Eight screw heads sit in an open groove round a robot's forearm, and the groove needs a cover. It must keep out dust and a damp cloth, and come off by hand when the screws have to be reached.

The groove is 4 mm wide between two flat aluminium faces, on a link 75 mm across. Nothing turns here. The screws' washers reach 35.0 mm from the axis, and the keyholes that their heads pass through break one of the faces out to 35.25 mm.

The cover goes into the groove last, when the screws are tight. By then wider parts close the link in: an elbow 116 mm across at one end, and at the other a joint that lies crosswise. The tube beside the groove is 75 mm across. It should lie flush with the link and stay put without glue. One is needed for each arm, 1,500 a year. Expect some grease on the fitter's hands.

A closed ring that stretches over the link needs no joint and no fastener, so I mould it in NBR, which stands grease. Its bore is 70.2 mm. It is slipped onto the tube before the joint is screwed on, and waits there beside the groove, so it only has to pass 75 mm, which stretches it by about 7%. A spare has to come over the elbow's end while that is free: 116 mm stretches it by about 65%, which NBR stands for a moment.

It seals on the two flat faces. The ring is 4.8 mm wide in a 4 mm groove, so each side is squeezed by 0.4 mm, and that also holds it in place. It is 2.4 mm deep. Before it is squeezed, the bore is 0.1 mm clear of the screws' washers, and the outside is flush at 75 mm. That leaves about 2 mm of face outside the keyholes to seal on. Rubber keeps its volume, so in the groove the ring swells by about 0.2 mm on each side: it touches the washers lightly, and stands that much proud of the link. So as drawn it doesn't lie flush. The outside must come down to 74.6 mm and the bore stay at 70.2 mm, which makes the ring 2.2 mm deep; the same swelling then brings it out to 75 mm.

The corners are chamfered by 0.5 mm, so the ring slips into the groove. Round the outside runs a V-groove, 0.5 mm deep. The compression mould parts at its bottom, so any flash stays below the surface. The rubber is soft enough to spring out past that small undercut.

The part in CadQuery (millimetres):

```python
"""Forearm seal ring."""

import cadquery as cq

BAND_DEPTH, BAND_SQUEEZE, BAND_GROOVE = 2.4, 0.4, 0.5  # the plain ring in the forearm's seam, which doesn't turn

r, gap = 37.5, 4
low, high = -BAND_SQUEEZE, gap + BAND_SQUEEZE

band = (
    cq.Workplane("XY", origin=(0, 0, low))
    .circle(r)
    .circle(r - BAND_DEPTH)
    .extrude(high - low)
    .edges("%CIRCLE")
    .chamfer(0.5)
)

groove = (
    cq.Workplane("XZ")
    .polyline([
        (r - BAND_GROOVE, gap / 2),
        (r + BAND_GROOVE, gap / 2 - 2 * BAND_GROOVE),
        (r + BAND_GROOVE, gap / 2 + 2 * BAND_GROOVE),
    ])
    .close()
    .revolve(360, (0, 0), (0, 1))
)

result = band.cut(groove)
```
